Scale falls from the sheets that a press brake bends. On the ram's guides it would get between an upright steel bar and the lined keeper that slides along the bar's back. This part closes that gap from above.

- The keeper's top is level. Its front is 2 mm behind the bar, and it is 28 mm deep.
- The sliding track to be wiped is 43 mm wide, from the bar's inboard edge.
- Two M5 threads in the keeper's top lie 13 mm behind the bar, 11 and 32 mm from that edge.
- A 2 mm steel plate covers the part and ends 1.5 mm short of the bar. Button-head screws, 3 mm high, hold both.
- With the ram at its top, a frame plate is 17 mm above the keeper.
- The stroke is 120 mm at up to 80 mm/s, on a greased bar.
- Make 400 a year.

A flat rubber leaf does this job: 4 mm NBR, which stands the grease, laser cut to 43 x 25.3 mm. It needs no mould.

Its front edge stands 0.3 mm into the bar, so it stays in contact as the ram moves. The steel plate above ends 1.5 mm from the bar, so only about 2 mm of rubber is free to bend. At 4 mm thickness that short lip scrapes scale off instead of folding over it.

Two 5.5 mm holes match the keeper's threads. More than 10 mm of rubber remains between them and the lip. Leaf, plate and screw heads add up to 9 mm, which leaves 8 mm under the frame at the top of the stroke. The two rear corners have a 1 mm radius. The front ones are square: a 1 mm radius there would take the lip off the bar over the last 0.3 mm of the track at each end, where scale could pass.

The part in build123d (millimetres):

```python
"""Keeper wiper. The bar's back lies at y = 95 and its inboard edge at x = -75; z = 0 is the middle of the leaf's thickness."""

import math
from build123d import *

JAW_FRONT = 95
WAY_X = (-75, 25)
KEEPER_OUT = -32
WAY_WIPER_W = 25
WAY_WIPER_T = 4
WAY_WIPER_LIP = 0.3
KEEPER_WIPER_SCREWS = [(-64, 108), (-43, 108)]
CLEAR = {3: 3.4, 4: 4.5, 5: 5.5, 6: 6.6, 8: 9, 10: 11, 12: 13.5, 16: 17.5, 20: 22}
Z = Vector(0, 0, 1)
CUT = Mode.SUBTRACT


def facing(at, way, across=None):
    """A place whose z points along way."""
    return Plane(at, x_dir=across, z_dir=way).location


def both(half):
    return (-half, half)


def at_z(z, spots):
    return [(x, y, z) for x, y in spots]


def rounded_path(points, radii, closed):
    """Straight lines through points, with an arc at each corner that has a radius."""
    ends, arcs = [], []
    for k, (p, r) in enumerate(zip(points, radii)):
        if not r:
            ends.append((p, p))
            arcs.append([])
            continue
        back, on = (points[k - 1] - p).normalized(), (points[(k + 1) % len(points)] - p).normalized()
        half = math.acos(back.dot(on)) / 2
        ends.append((p + back * (r / math.tan(half)), p + on * (r / math.tan(half))))
        arcs.append([Edge.make_three_point_arc(ends[k][0], p + (back + on).normalized() * (r / math.sin(half) - r), ends[k][1])])
    edges = []
    for k in range(len(points) - (not closed)):
        a, b = ends[k][1], ends[(k + 1) % len(points)][0]
        edges += arcs[k] + ([Edge.make_line(a, b)] if (b - a).length > 1e-6 else [])
    return Wire(edges)


def outline(spots):
    """A sketch from corners (u, v) or (u, v, radius)."""
    return Face(rounded_path([Vector(*s[:2]) for s in spots], [s[2] if len(s) > 2 else 0 for s in spots], True))


def prism(plane, spots, span, mode=Mode.ADD):
    extrude(plane.offset(span[0]) * outline(spots), span[1] - span[0], dir=plane.z_dir, mode=mode)


def along_z(spots, span, mode=Mode.ADD):
    """Extrudes an (x, y) outline."""
    prism(Plane.XY, spots, span, mode)


def bosses(points, way, d, length, mode=Mode.ADD):
    with Locations(*[facing(p, way) for p in points]):
        Cylinder(d / 2, length, align=(Align.CENTER, Align.CENTER, Align.MIN), mode=mode)


def drill(points, way, d, depth):
    bosses(points, way, d, depth, CUT)


gap = -WAY_WIPER_LIP
t = WAY_WIPER_T
front, rear = JAW_FRONT + gap, JAW_FRONT + WAY_WIPER_W

with BuildPart() as part:
    # The front corners are square, so that the lip wipes the track's full width
    along_z([(WAY_X[0], front), (KEEPER_OUT, front), (KEEPER_OUT, rear, 1), (WAY_X[0], rear, 1)], both(t / 2))
    drill(at_z(-t / 2, KEEPER_WIPER_SCREWS), Z, CLEAR[5], t)

result = part.part
```
